- Job: stop a camera mast's base plate from rocking fore and aft on a patrol robot. A lidar stands on the same plate, so tilt spoils its map.
- Datum: the foot of a vertical 20 x 20 x 2 mm aluminium tube, 145 mm tall, that already joins rail and plate; y runs rearward, z up.
- Rail: top face at z = 0, 20 mm wide, from y = −45 to 205. A bolt's 12 mm access hole at y = 192 must stay open.
- Plate: underside at z = 145, reaching back to y = 88.
- Load: 80 N fore or aft at z = 643, shared by two sides.
- Permanent joints; 200 a year.

Without a brace, the vertical tube on each side takes 40 N at a long lever. It would bend enough to tilt the plate by about 0.006 rad, or 0.3°, which is 120 mm of error for the lidar at 20 m. A diagonal turns most of that bending into push and pull.

It leans 30° and meets the plate at y = 70 and the rail at about y = 154. Its mitred foot ends near y = 165, well short of the bolt's access hole at 186. The plate's tipping moment, 40 N x 498 mm, over the 70 mm between the two tubes puts at most about 285 N up and down into them: under 3 MPa in a 20 x 20 x 2 mm tube.

The tube matches the rail's width, so the walls line up for welding. Both ends are sawn at the same 30° mitre, 167 mm apart along the tube, so the saw is set once. A 4 mm vent at mid-length lets air out while the second end is welded shut.

The model, in OpenSCAD:

```openscad
// Frame brace.

$fn = 96;
eps = 0.01;

BASE_Z = 305;
// the square tube's side, its wall and the vent hole
TUBE = 20;
TUBE_WALL = 2;
TUBE_VENT = 4;
BRACE_LEAN = 30;
BRIDGE_Z = 480;
BRIDGE_T = 10;

module tube_section(width = TUBE, height = TUBE) {
    difference() {
        square([width, height], center = true);
        square([width - 2 * TUBE_WALL, height - 2 * TUBE_WALL], center = true);
    }
}

FRAME_RISE = BRIDGE_Z - BRIDGE_T - BASE_Z - TUBE;

// Drawn along z, about the middle of its foot, which stands on the rail at y = 154.
// In place it leans forward by BRACE_LEAN, so both ends are mitred.
module frame_brace() {
    length = FRAME_RISE / cos(BRACE_LEAN);
    mitre = TUBE * tan(BRACE_LEAN);

    difference() {
        intersection() {
            translate([0, 0, -TUBE])
                linear_extrude(length + 2 * TUBE)
                    tube_section();

            // the space between the mitres, seen along x
            rotate([90, 0, 90])
                linear_extrude(2 * TUBE, center = true)
                    polygon([
                        [-TUBE, mitre],
                        [TUBE, -mitre],
                        [TUBE, length - mitre],
                        [-TUBE, length + mitre]
                    ]);
        }

        // vent hole, through one wall
        translate([-TUBE / 2 - eps, 0, length / 2])
            rotate([0, 90, 0])
                cylinder(d = TUBE_VENT, h = TUBE_WALL + 2 * eps);
    }
}

frame_brace();
```
